- Carries the leaves of an adjustable iris in a microscope illuminator and can be shifted to centre the opening. Two per product, 1,000 a year.
- Datum: iris axis; height 0 is the floor of its pocket.
- Pocket: octagon, 44.8 mm across flats; the base must move 1.2 mm each way. A sliding link passes at height 8.5.
- Two M4 screws enter along -x at y = ±13.25, height 3, and must steer it both sideways and up or down. A 3 mm spring opposes them from the -x side; its inner end is at x = -15.
- Six leaves, 0.05 mm thick, each with a 1.6 mm pivot hole, on a 13.5 mm radius.
- Drive ring: 40.3 mm across, 1.5 mm thick, underside at 6.8. Six 1.5 mm pins on the same radius reach down to 4.95 and swing from 15° to 43° behind the pivots. Six arc slots, 2 mm wide and on that radius too, go right through the ring and leave room for the pivots' ends as it swings. Its 6 mm arm points outward in +y.
- Opening: 13 mm. No bright surfaces.

Two parallel screws can steer the base in two directions only if they meet sloping faces. An octagon has them: the screws press on its two 45° flats. Turned together they shift it sideways; turned against each other they shift it up or down. At 42.4 mm across flats it has the 1.2 mm of float.

I mill it from 6061-T6 and anodise it black. It is 8.3 mm thick, 0.2 mm below the link.

A round chamber of 40.4 mm holds leaves and ring. The six pivots, 1.5 mm across and 2.2 mm high, are milled from the solid in the same setting, so they need no pressing. They rise 0.8 mm past the ring's underside. The ring's pins in turn run in grooves 0.5 mm deep in the floor. No leaf can slip off either kind of pin.

A gap in the rim lets the arm swing, with 2 mm to spare on each side. A groove in the underside takes the spring. The bore is 13.4 mm, just outside the full opening.

The part in FreeCAD (millimetres):

```python
"""Iris base. The pocket floor, height 0 in the brief, is at z = -3 here."""

from math import atan, cos, degrees, radians, sin
import FreeCAD as App
import Part
from FreeCAD import Vector

SPRING_L = 10
SPRING_SEAT = 3.2
ROD_TRAVEL = 12
LEAVES = 6
PIN_R = 13.5
PIN_D = 1.5
PIN_ANGLE = 15
PIN_TRACK = 2
TRACK_Z = 1.9
PIVOT_TOP = 4.6
BASE_AF = 42.4
CHAMBER_D = 40.4
IRIS_BORE = 13.4
SPRING_SCREW = 5
OVERRUN = 3.5
BASE_Z = -3
LEAF_Z = 2.4
GATE_Z = 3.6
IRIS_RING_T = 1.5
BASE_TOP = 5.3
FORK_Y = 24
ARM_W = 6
ARM_PLAY = 2
BRACKET_HALF = 30
RING_SWING = 2 * degrees(atan(ROD_TRAVEL / 2 / FORK_Y))
BASE_TRACK = (-PIN_ANGLE - RING_SWING - OVERRUN, -PIN_ANGLE + OVERRUN)


def polar(r, angle):
    return Vector(r * cos(radians(angle)), r * sin(radians(angle)), 0)


def prism(points, z, height):
    face = Part.Face(Part.makePolygon(points + points[:1]))
    face.translate(Vector(0, 0, z))
    return face.extrude(Vector(0, 0, height))


def upright_edges(shape):
    return [e for e in shape.Edges if abs(e.tangentAt(e.FirstParameter).z) > 0.99]


def octagon(across):
    return [polar(across / 2 / cos(radians(22.5)), 22.5 + 45 * k) for k in range(8)]


def arm_sweep(play, reach):
    """The corners of the room that the ring's arm swings in."""
    half, a = ARM_W / 2 + play, radians(RING_SWING / 2)
    left = [
        Vector(-half * cos(a) - y * sin(a), y * cos(a) - half * sin(a), 0)
        for y in (reach, 10)
    ]
    return left + [Vector(-p.x, p.y, 0) for p in reversed(left)]


def pin_track(z, start, end):
    """The pins of base and ring run in arcs of the other, so that no leaf can slip off."""
    r, middle = PIN_TRACK / 2, (start + end) / 2
    inner, outer = PIN_R - r, PIN_R + r
    arcs = [
        Part.Arc(polar(inner, start), polar(inner, middle), polar(inner, end)),
        Part.Arc(polar(inner, end), polar(PIN_R, end) + polar(r, end + 90), polar(outer, end)),
        Part.Arc(polar(outer, end), polar(outer, middle), polar(outer, start)),
        Part.Arc(
            polar(outer, start), polar(PIN_R, start) + polar(r, start - 90), polar(inner, start)
        ),
    ]
    face = Part.Face(Part.Wire([arc.toShape() for arc in arcs]))
    face.translate(Vector(0, 0, z))
    return face.extrude(Vector(0, 0, IRIS_RING_T))


body = prism(octagon(BASE_AF), BASE_Z, BASE_TOP - BASE_Z)
body = body.makeFillet(3, upright_edges(body))
body = body.cut(Part.makeCylinder(CHAMBER_D / 2, BASE_TOP - LEAF_Z, Vector(0, 0, LEAF_Z)))
body = body.cut(prism(arm_sweep(ARM_PLAY, 25), GATE_Z, 5))

pins = [
    Part.makeCylinder(
        PIN_D / 2, PIVOT_TOP - LEAF_Z, polar(PIN_R, k * 360 / LEAVES) + Vector(0, 0, LEAF_Z)
    )
    for k in range(LEAVES)
]
body = body.multiFuse(pins)

track = pin_track(TRACK_Z, *BASE_TRACK)
for k in range(LEAVES):
    body = body.cut(track.rotated(Vector(0, 0, 0), Vector(0, 0, 1), k * 360 / LEAVES))

body = body.cut(Part.makeCylinder(IRIS_BORE / 2, 10, Vector(0, 0, LEAF_Z - 10)))

spring_room = Part.makeBox(
    SPRING_SCREW + SPRING_L,
    2 * SPRING_SEAT,
    SPRING_SEAT / 2 - BASE_Z,
    Vector(-BRACKET_HALF, -SPRING_SEAT, BASE_Z),
)
spring_room = spring_room.makeFillet(SPRING_SEAT / 2, upright_edges(spring_room))

result = body.cut(spring_room).removeSplitter()
Part.show(result)
```
